Folding arm for a quadcopter's front right and rear left corners, 200,000 a year. Datum: hinge axis; y toward the motor, z up from the floor.

- Hinge post: 4.6 at z 38.2, widening upward by 0.5° a side. Pad below at z 39.3, shoulder of 7 above at z 47.8. Stops touch the arm's sides 5.2 off centre. Detent balls below, 7.5 from the axis, reach up to z 39.7, and the arm's side walls swing over them. A roof at z 48 covers the hinge.
- Motor: foot at y 37.5, z 53.2, three M1.6 screws on a 10 circle. The shaft ends 0.2 below the foot, at z 53. The 19 bell starts at z 56.8. Its plug, 7.5 x 1.8, and three lamp wires must reach the body past the post on the +x side.
- The foot unit closes the underside from z 34. It has screw holes at (±6, 24.3), z 35.8, and a barb 5 wide that reaches y 51.35, z 39.9 to 41.7. Its lamp board, 22.8 across, top at z 38.6, needs holding down.
- Its spring finger, 7.8 wide, needs z 38.2 to 42.5 free from y 5.9.

Loads: 15 N up at the foot, 0.71 N thrust.

A bad landing rules this part: 15 N x 37.5 mm = 563 N mm at the hinge. I mould the arm in ABS as one hollow piece with 1 mm walls, open below for the foot unit.

The barrel bears on the post near both ends, z 39.5 to 47.8, with 0.1 mm of play on each side. Next to it, to y 17, the 10.4 mm beam is a closed box against twist. The box's underside is at z 42.7, which leaves the finger its room.

A way of 7.9 x 2.2 mm through the box passes the plug ready-wired, and opens beside the post toward +x.

The motor stands on a 1.2 mm floor in a cup of 20.4 mm bore, 0.7 mm clear of the bell. Four ribs hold the lamp board down and take the landing force. Two bosses receive the foot unit's screws, and a slot in the tip its barb.

Two slides form the wire way and the tip's slots.

CAD program (build123d, mm):

```python
"""Arm B."""

import math
from functools import cache
from build123d import *

WALL, DRAFT, RIB = 1.0, 0.7, 1.0
PILOT_D = 1.35
BOSS_D = 3.8
LEAD_IN = 0.3
PLAY = 0.1
SEAM_Z = 38.2
POST_D = 4.6
POST_DRAFT = 0.5
POST_SHOULDER_D = 7.0
ARM_LENGTH, ARM_W, ARM_Z0, ARM_Z1, ARM_CHAMFER = 37.5, 10.4, 39.5, 47.5, 1.0
POD = [(0, 14.3), (6, 13), (10.7, 9.4), (13.2, 3), (13.4, -4), (11.9, -11), (8.8, -15.7), (4.5, -17.2), (0, -17.5)]  # about the motor
POD_Z0, POD_TOP_Z, POD_SLOPE, POD_EDGE, POD_DRAFT = 34.0, 48.3, 3.5, 0.5, 1.2
CUP_D, CUP_BORE, CUP_TOP_Z, CUP_CHAMFER, CUP_BAND = 22.8, 20.4, 57.7, (0.5, 1.4), (0.15, 1.5)  # across and down
POD_SLOT_W, POD_SLOTS_Z = 11.0, [(39.8, 42.2), (43.2, 45.2)]
COVER_PAD_T = 1.8
COVER_SCREW = (6.0, -13.2)
COLLAR_H = 3.0
ARM_WALL_Z, BARREL_TOP_Z = ARM_Z0 + 0.5, ARM_Z1 + 0.3  # the beam's walls pass over the detent; a ring lengthens the upper bearing
BARREL_Y, BOX_Y, BOX_Z = 5.4, 17.0, 42.7  # ends of the solid barrel and of the beam's closed box, and the box's underside
WIRE_WAY, WIRE_WAY_Z, NOTCH_Y = (7.9, 2.2), 44.8, -2.2  # the way through both takes the motor's plug; it ends in a notch of the barrel
CONE_FLANGE_T = 1.0
CONE_FLANGE_Z = POD_Z0 + COLLAR_H
LAMP_BOARD_T = 0.6
FOOT_BOARD_Z = CONE_FLANGE_Z + CONE_FLANGE_T
MOTOR_Z = 53.2
MOUNT_R = 5.0
MOUNT_M = 1.6
LEAD_SLOT = (8.0, 2.4, -7.4)  # width, length, place in the cup's floor; it passes the motor's plug


def both_sides(half):
    """A whole outline from its +x half."""
    return [*half, *((-x, y) for x, y in reversed(half) if x)]


def polar(centre, radius, bearing):
    """The point at a bearing, clockwise from +y."""
    return centre[0] + radius * math.sin(math.radians(bearing)), centre[1] + radius * math.cos(math.radians(bearing))


def rectangle(width, length, x=0.0, y=0.0):
    return [(x + i * width / 2, y + j * length / 2) for i, j in ((-1, -1), (1, -1), (1, 1), (-1, 1))]


def lean(height, angle=DRAFT):
    return abs(height) * math.tan(math.radians(angle))


def inset(points, by):
    """An outline with every side moved inward."""
    turn = math.copysign(1, sum(a[0] * b[1] - b[0] * a[1] for a, b in zip(points, points[1:] + points[:1])))
    moved = []
    for before, here, after in zip(points[-1:] + points[:-1], points, points[1:] + points[:1]):
        m, n = (Vector(a[1] - b[1], b[0] - a[0]).normalized() * turn for a, b in ((before, here), (here, after)))
        step = (m + n) * (by / (1 + m.dot(n)))
        moved.append((here[0] + step.X, here[1] + step.Y))
    return moved


def ring(points, z, radius=0.0):
    wire = Wire.make_polygon([(x, y, z) for x, y in points])
    return Face(wire).fillet_2d(radius, wire.vertices()).outer_wire() if radius else wire


def drafted(points, z0, z1, angle=DRAFT, radius=0.0):
    """An outline raised from z0 to z1, narrowing on the way."""
    if not angle:
        return Solid.extrude(Face(ring(points, z0, radius)), (0, 0, z1 - z0))
    shrink = lean(z1 - z0, angle)
    return Solid.make_loft([ring(points, z0, radius), ring(inset(points, shrink), z1, radius and radius - shrink)], ruled=True)


def turned(profile, x=0.0, y=0.0):
    """A profile (radius, z) revolved about the upright through x, y."""
    return Pos(x, y) * Solid.revolve(Face(Wire.make_polygon([(r, 0, z) for r, z in profile])), 360, Axis.Z)


def peg(diameter, z0, z1, x=0.0, y=0.0, angle=DRAFT):
    """A round post of that diameter at z0, narrowing toward z1."""
    return turned([(0, z0), (diameter / 2, z0), (diameter / 2 - lean(z1 - z0, angle), z1), (0, z1)], x, y)


def pilot(z0, z1, x=0.0, y=0.0, diameter=PILOT_D):
    """The hole for a tapping screw that enters at z0, with its lead-in."""
    r, way = diameter / 2, math.copysign(1, z1 - z0)
    return turned([(0, z0), (r + LEAD_IN, z0), (r, z0 + way * LEAD_IN), (r - lean(z1 - z0), z1), (0, z1)], x, y)


FRONT_VIEW = Plane((0, 0, 0), x_dir=(1, 0, 0), z_dir=(0, -1, 0))  # sketch x, z; its height is -y


def post_d(z):
    return POST_D + 2 * lean(z - SEAM_Z, POST_DRAFT)


def pod_ring(z, by=0.0):
    points = both_sides(POD)
    return Wire([Edge.make_spline([(x, y + ARM_LENGTH, z) for x, y in inset(points, by)], periodic=True, parameters=list(range(len(points) + 1)))])


@cache
def pod_body(depth=0.0):
    """The skirt round the motor cup, under its sloping roof."""
    roof = Plane((0, ARM_LENGTH, POD_TOP_Z - depth), x_dir=(1, 0, 0), z_dir=(0, math.sin(math.radians(POD_SLOPE)), math.cos(math.radians(POD_SLOPE))))
    skirt = Solid.make_loft([pod_ring(POD_Z0 - depth, depth - lean(depth, POD_DRAFT)), pod_ring(POD_TOP_Z + 2, depth + lean(POD_TOP_Z + 2 - POD_Z0, POD_DRAFT))], ruled=True)
    skirt = skirt.split(roof, Keep.BOTTOM)
    return skirt if depth else skirt.chamfer(POD_EDGE, None, skirt.faces().sort_by(Axis.Z)[-1].edges())


def beam_ring(z, by=0.0, length=ARM_LENGTH - 15):
    r = ARM_W / 2 - by
    corners = [(r, 0, z), (r, length, z), (-r, length, z), (-r, 0, z)]
    return Wire([Edge.make_three_point_arc(corners[3], (0, -r, z), corners[0]), *(Edge.make_line(a, b) for a, b in zip(corners, corners[1:]))])


def beam_body(depth=0.0, foot=ARM_WALL_Z, length=ARM_LENGTH - 15):
    top, edge = ARM_Z1 - depth, ARM_CHAMFER - 0.4 * depth
    side = depth + lean(top - edge - ARM_Z0)
    return Solid.make_loft([beam_ring(foot, depth - lean(ARM_Z0 - foot), length), beam_ring(top - edge, side, length), beam_ring(top, side + edge, length)], ruled=True)


def arm_room(depth=WALL):
    """The hollow of beam, pod and the motor cup's foot."""
    under_cup = peg(CUP_D - 2 * depth + 0.2, POD_TOP_Z - 3, MOTOR_Z - 1.2 * depth, 0, ARM_LENGTH, 2 * DRAFT)
    past_barrel = Plane((0, BARREL_Y + depth - WALL, ARM_Z0), z_dir=(0, 1, -lean(1)))
    return pod_body(depth).fuse(beam_body(depth, POD_Z0 - 1, ARM_LENGTH - 12).split(past_barrel), under_cup)


def wire_way():
    """The way through the beam's box and the barrel. Beside the post it opens toward the body, and the wires wrap round the post as the arm opens."""
    width, height = WIRE_WAY
    way, wide = (FRONT_VIEW * drafted(rectangle(w, height, 0, WIRE_WAY_Z), -BOX_Y - 0.4, ARM_W, -POST_DRAFT) for w in (width, 2 * ARM_W))
    opening = drafted([(ARM_W, -ARM_W), (ARM_W, NOTCH_Y), (0, NOTCH_Y), (0, BARREL_Y - 1.4), (-ARM_W, BARREL_Y - 1.4), (-ARM_W, -ARM_W)], ARM_Z0, ARM_Z1, 0)
    return way.fuse(wide & opening)


POD_TIP_Y = ARM_LENGTH + POD[0][1]


def pod_slots():
    """The two slots in the end of the pod; the foot unit's barb enters the lower one."""
    return [FRONT_VIEW * drafted(rectangle(POD_SLOT_W, z1 - z0, 0, (z0 + z1) / 2), -POD_TIP_Y - 1, -POD_TIP_Y + 3, 0) for z0, z1 in POD_SLOTS_Z]


MOUNT_HOLES = [polar((0, 0), MOUNT_R, 120 * k) for k in range(3)]
COVER_SCREWS = [(side * COVER_SCREW[0], ARM_LENGTH + COVER_SCREW[1]) for side in (-1, 1)]
COVER_PAD_Z = POD_Z0 + COVER_PAD_T


@cache
def make_arm_a():
    cup, bore, (bevel, bevel_h), (step, band) = CUP_D / 2, CUP_BORE / 2, CUP_CHAMFER, CUP_BAND
    band_z = CUP_TOP_Z - bevel_h - band
    with BuildPart() as arm:
        add([pod_body(), beam_body()])
        add(turned([(0, POD_TOP_Z - 2), (cup + lean(10, 1), POD_TOP_Z - 2), (cup + PLAY / 2, band_z), (cup + PLAY / 2 - step, band_z), (cup - step, CUP_TOP_Z - bevel_h),
                    (cup - bevel, CUP_TOP_Z), (bore, CUP_TOP_Z), (bore - lean(4.5, 1.5), MOTOR_Z), (0, MOTOR_Z)], 0, ARM_LENGTH))
        add([peg(ARM_W - 0.4, ARM_WALL_Z + 0.1, ARM_Z0, angle=0), peg(POST_SHOULDER_D + 0.8, ARM_Z1 - 0.1, BARREL_TOP_Z, angle=0)])
        add(arm_room(), mode=Mode.SUBTRACT)
        add(drafted(rectangle(ARM_W - 1.2, BOX_Y - 3, 0, (BOX_Y + 3) / 2), ARM_Z1 - 0.8, BOX_Z))  # the closed box bears the twist of a foot and the folded stop
        add([wire_way(), *pod_slots()], mode=Mode.SUBTRACT)
        for z, turn in ((BARREL_TOP_Z, 0), (ARM_Z0, 180)):  # both bearings on the post
            with Locations(Location((0, 0, z), (turn, 0, 0))):
                CounterSinkHole(post_d(z) / 2 + PLAY, post_d(z) / 2 + PLAY + LEAD_IN, abs(z - WIRE_WAY_Z), 90)
        for x, y in COVER_SCREWS:
            add(peg(BOSS_D, COVER_PAD_Z, POD_TOP_Z + 0.3, x, y, -DRAFT))
            web = drafted(rectangle(BOSS_D - 0.8, 5, 0, 2.5), POD_TOP_Z + 2, COVER_PAD_Z)
            add(Pos(x, y) * Rot(0, 0, math.copysign(140, -x)) * web & pod_body(WALL / 2))
            add(pilot(COVER_PAD_Z, POD_TOP_Z - 1.2, x, y), mode=Mode.SUBTRACT)
        for bearing in (-118, -45, 45, 118):  # ribs that hold the foot unit's lamp board down
            rib = drafted(rectangle(RIB + 0.2, 6, 0, CUP_D / 2 + 2.2), POD_TOP_Z + 2, FOOT_BOARD_Z + LAMP_BOARD_T)
            add(Pos(0, ARM_LENGTH) * Rot(0, 0, bearing) * rib & pod_body(WALL / 2))
        with BuildSketch(Plane((0, ARM_LENGTH, MOTOR_Z))):  # the motor's screws, shaft end and leads
            Circle(2.5)
            with Locations(*MOUNT_HOLES):
                Circle(MOUNT_M / 2 + 0.1)
            with Locations((0, LEAD_SLOT[2])):
                RectangleRounded(*LEAD_SLOT[:2], 0.6)
        extrude(amount=-2, mode=Mode.SUBTRACT)
    return arm.part


with BuildPart() as arm:
    mirror(make_arm_a(), Plane.YZ)

result = arm.part
```
